A vibration motor has to be held above the back of a toy-sized robot, and a pupil must be able to fit it by hand without glue. The can is 6 mm in diameter and 12 mm long. Its axis lies 5.8 mm above the top of a 3 mm plate, and its weight sweeps a circle of 4.8 mm ahead of the can. The holder is pushed up from below through a slot 9.4 x 3.1 mm, centred under the axis with its long side across it. A circuit board closes the space 3.5 mm below the plate. The weight pulls with 0.32 N in a circle at 7,500 rpm. 3,000 are needed a year, with no budget for moulds.

The motor must stay put under a small force that turns 125 times a second, so the can is gripped all round by a closed ring. The piece is laser-cut from 3 mm acrylic. Sheets sold as 3 mm can be thicker than the slot is wide, so each is gauged, and is cut only if it measures 2.9 to 3.1 mm.

The hole is 5.97 mm. It is cut small, then drilled and reamed, because a laser can't hold 0.03 mm of grip. The stress is about 0.03 / 6 x 3,200 = 16 MPa, a quarter of acrylic's short-term strength. But the ring stays stretched, and under a lasting load acrylic is best kept to about 10 MPa, so it may craze in time. Some tabs must be left for weeks with their motors in, and looked over for cracks, before the 3,000 are cut. Pushing the can in takes about 100 N at a friction of 0.3, so fitting it by hand must be tried. The ring is 1.6 mm wide at the sides and 1.2 mm at the top, with 2.6 mm corner radii.

Above the plate the tab is 9.2 mm wide, so it enters the slot freely. It tapers out to a 9.44 mm neck, which is tight in the last 1.5 mm. A foot 10 mm wide stops it with a 0.28 mm shoulder on each side. The foot is 3.5 mm high and fills the space down to the board, so the tab can't drop out.

The model, in build123d:

```python
"""Motor tab, lying flat as in the sheet: x runs along the slot from its middle, y up from the plate's top."""

from build123d import *

SHEET = 3  # red acrylic
GAP = 3.5  # plate to board, which the foot fills
PUSH_FIT = 0.04  # the tab's neck is so much longer than its slot; both are cut from one panel
TAB_W, TAB_TOP, TAB_R = 9.2, 10, 2.6
TAB_SLOT_L = 9.4
TAB_TAPER = 1.5  # from the plate's top down to the neck, which is tight in the slot
TAB_FOOT_W = 10  # shut in between plate and board; the taper ends in a shoulder, as the cut's scatter would let it through
MOTOR_Z = 5.8  # shaft above the plate
MOTOR_HOLE = 5.97  # reamed 0.03 under the can, which the closed ring grips all round
ROOT_TOP, ROOT_BOTTOM = -SHEET, -SHEET - GAP
UNDERSIDE = Plane.XY.offset(-SHEET / 2)  # of a piece that stands on edge, as it lies in the sheet

half, neck, foot = TAB_W / 2, (TAB_SLOT_L + PUSH_FIT) / 2, TAB_FOOT_W / 2
side = [(foot, ROOT_BOTTOM), (foot, ROOT_TOP), (neck, ROOT_TOP), (neck, -TAB_TAPER), (half, 0), (half, TAB_TOP)]
with BuildPart() as tab:
    with BuildSketch(UNDERSIDE) as face:
        Polygon(*side, *[(-x, z) for x, z in reversed(side)], align=None)
        fillet(face.vertices().group_by(Axis.Y)[-1], TAB_R)
    extrude(amount=SHEET, dir=(0, 0, 1))
    with Locations((0, MOTOR_Z, SHEET / 2)):
        Hole(MOTOR_HOLE / 2)

result = tab.part
```
